Inside a vehicle lift's drive bracket a sprocket hauls a chain that runs off horizontally. A hand or a loose cable must not reach the sprocket from below or from the front.

- Datum: the sprocket's axis, midway between the bracket's walls. The walls are 42 mm apart inside.
- Sprocket with chain: 52 mm across.
- Two horizontal chain runs leave toward the front, 21.4 mm above and below the axis, 8 mm to one side of the middle. The chain is 11 mm wide and 9 mm high.
- A second chain rises from the same shaft to a motor pinion 104.5 mm above; with its chain the pinion is 40 mm across.
- Rear: an end plate 29 mm behind the axis. Top: a plate 143 mm above it. The walls' front edges are 55 mm ahead of the axis, their lower edges 30 mm below it.
- On one wall a motor screw's washer reaches 30.5 mm ahead of the axis, 111 mm above it.
- The sprocket is fitted later, from above and behind.
- Dirt and damp; no working load.
- Quantity: 1,500 a year.

The open sides are the bottom and the front, so the guard is an L: a floor under the sprocket and a wall before it. The rear and top stay free for fitting the sprocket. It carries nothing, and 1.5 mm S235 sheet, cut by laser and bent once, will do. It is 42 mm wide. Its upright wall fills the gap between the bracket's walls and is welded to them before powder coating, on its front face only, because the motor screw's washer lies 0.5 mm behind it.

The wall stands 31 mm ahead of the axis, 5 mm clear of the chain on the sprocket. It rises to 138 mm, past the pinion, so it screens the upright chain too. The floor lies 32.5 mm below the axis and stops 1 mm short of the end plate. It hangs from the bend, 2.5 mm below the bracket walls' lower edges; that slit is too narrow for a finger or for the lift's thinnest lead, 5 mm.

The chain has to pass the wall. Each run gets a window of 14 x 11.5 mm, which leaves 1.5 mm beside the links and 1.25 mm above and below. That is too tight for a finger.

CAD program (CadQuery, mm):

```python
"""Drive guard."""

from math import pi, sin
import cadquery as cq

SIDES = (-1, 1)
BRACKET_T = 4
AXLE_Z = 168
STAGE_Y = 222
STAGE_L = 837
STAGE_REAR = STAGE_Y + STAGE_L
COVER_T = 1.5
BRACKET_X = -42
BRACKET_W = 50
BRACKET_TOP = 315
BRACKET_MID = BRACKET_X + BRACKET_W / 2
PITCH = 9.525
STAGE_TEETH = 14
DRIVE_Y = 1030
PINION_OUT = 17
RUN_GAP = 16
NIP_GAP, NIP_Z, WINDOW = 31, 134, (14, 11.5)  # axis to wall; height of the floor's underside, measured like AXLE_Z; chain window
RUN_X = BRACKET_X + PINION_OUT + RUN_GAP


def pitch_r(teeth):
    return PITCH / 2 / sin(pi / teeth)


way = -1
floor = STAGE_REAR - DRIVE_Y - 1
top = BRACKET_TOP - 9

t, wall, z = COVER_T, way * (NIP_GAP + COVER_T / 2), NIP_Z - AXLE_Z + COVER_T / 2

# Bent sheet: floor and wall, with inside radius t
guard = (
    cq.Workplane("YZ")
    .polyline([
        (-way * floor, z - t / 2),
        (wall - t / 2, z - t / 2),
        (wall - t / 2, top - AXLE_Z),
        (wall + t / 2, top - AXLE_Z),
        (wall + t / 2, z + t / 2),
        (-way * floor, z + t / 2),
    ])
    .close()
    .extrude(BRACKET_W / 2 - BRACKET_T, both=True)
    .edges("|X").edges("<Y").edges("<Z")
    .fillet(2 * t)
    .edges(cq.selectors.NearestToPointSelector((0, wall + t / 2, z + t / 2)))
    .fillet(t)
)

windows = (
    cq.Workplane("XZ", origin=(0, wall, 0))
    .pushPoints([(RUN_X - BRACKET_MID, s * pitch_r(STAGE_TEETH)) for s in SIDES])
    .rect(*WINDOW)
    .extrude(t, both=True)
)

result = guard.cut(windows)
```
